This is the running surface of a pallet truck's small load wheels, of which we need 1,200 a year.

- It sits on a steel hub, 60 mm in diameter and 80 mm long, and must never turn or creep on it.
- The wheel's axis is 40 mm above the floor.
- A steel roof lies 84 mm above the floor, and the wheel can rise by 3 mm as it follows bumps.
- Load: up to 3.5 kN a wheel, at 6 km/h or about 400 rpm, with long stops under load.
- The wheels also scrub sideways when the truck turns on the spot.
- Smooth concrete, 5 to 40 °C. It should leave no marks and run quietly.

Steel would be loud and hard on concrete, and soft rubber would flatten under a standing load. I choose polyurethane of 93 Shore A, which is firm and resists scrubbing.

It is moulded straight onto the blasted and primed hub. The bond all round the 60 mm cylinder keeps it from creeping, and no pressing or gluing is needed afterwards.

The axle height sets the outside at 80 mm, so the tread is 10 mm thick. At the top of its movement the wheel still clears the roof by 1 mm.

I use nearly all the width: 78 mm on the 80 mm hub. The bare millimetre at each end gives the mould steel to close on. The edges have 2 mm chamfers, so that they don't tear when the wheel scrubs sideways. This leaves 74 mm on the floor, and 3.5 kN makes 47 N per mm of width.

CAD program (build123d, mm):

```python
"""Roller tread."""

import math
from build123d import *

ROLLER_R = 40
ROLLER_HALF = 40
ROLLER_HUB_R = 30


def shifted(corners, inset, closed=True):
    """Corners (x, y, radius) with each edge moved to its left by inset: one number, or one for each edge."""
    points = [Vector(c[0], c[1]) for c in corners]
    count = len(points)
    insets = inset if isinstance(inset, list) else [inset] * count
    moved = []
    for i, (p, corner) in enumerate(zip(points, corners)):
        before, after = (p - points[i - 1]).normalized(), (points[(i + 1) % count] - p).normalized()
        if not closed and i in (0, count - 1):
            way = before if i else after
            moved.append((p.X - way.Y * insets[i], p.Y + way.X * insets[i], 0))
            continue
        turn = before.cross(after).Z
        q = p + (after * insets[i - 1] - before * insets[i]) / turn
        radius = corner[2] if len(corner) > 2 else 0
        moved.append((q.X, q.Y, radius and radius - math.copysign(1, turn) * min(insets[i - 1], insets[i], key=abs)))
    return moved


def edges_through(corners, closed=True):
    """Lines and tangent arcs through corners (x, y) or (x, y, radius)."""
    points, turns = [Vector(c[0], c[1]) for c in corners], []
    for i, (p, corner) in enumerate(zip(points, corners)):
        if len(corner) > 2 and corner[2]:
            before, after = (p - points[i - 1]).normalized(), (points[(i + 1) % len(points)] - p).normalized()
            half = math.radians(before.get_angle(after)) / 2
            reach, crest = corner[2] * math.tan(half), corner[2] * (1 / math.cos(half) - 1)
            turns.append([p - before * reach, p + (after - before).normalized() * crest, p + after * reach])
        else:
            turns.append([p])
    edges = []
    for this, following in zip(turns, turns[1:] + (turns[:1] if closed else [])):
        edges += [Edge.make_three_point_arc(*this)] if len(this) == 3 else []
        edges += [Edge.make_line(this[-1], following[0])] if (this[-1] - following[0]).length > 1e-6 else []
    return edges


def outline(corners, inset=0):
    """A sketch face through corners that run anticlockwise."""
    return Face(Wire(edges_through(shifted(corners, inset) if inset else corners)))


def bevelled(profile):
    """The points of a turned profile; a corner's third number is its chamfer."""
    points, out = [Vector(c[0], c[1]) for c in profile], []
    for i, (p, corner) in enumerate(zip(points, profile)):
        beside = (points[i - 1], points[(i + 1) % len(points)])
        out += [p + (q - p).normalized() * corner[2] for q in beside] if len(corner) > 2 else [p]
    return [(p.X, p.Y) for p in out]


def turned(profile, plane=Plane.XY, mode=Mode.ADD):
    """Revolves corners (radius, z) about the plane's normal."""
    section = Plane(plane.origin, plane.x_dir, -plane.y_dir) * outline(bevelled(profile))
    return revolve(section, Axis(plane.origin, plane.z_dir), mode=mode)


def sleeve(bore, diameter, z0, z1, *chamfer):
    return [(bore / 2, z0), (diameter / 2, z0, *chamfer), (diameter / 2, z1, *chamfer), (bore / 2, z1)]


ROLLER_TREAD = sleeve(2 * ROLLER_HUB_R, 2 * ROLLER_R, 1 - ROLLER_HALF, ROLLER_HALF - 1, 2)
profile = ROLLER_TREAD

with BuildPart() as piece:
    turned(profile)

result = piece.part
```
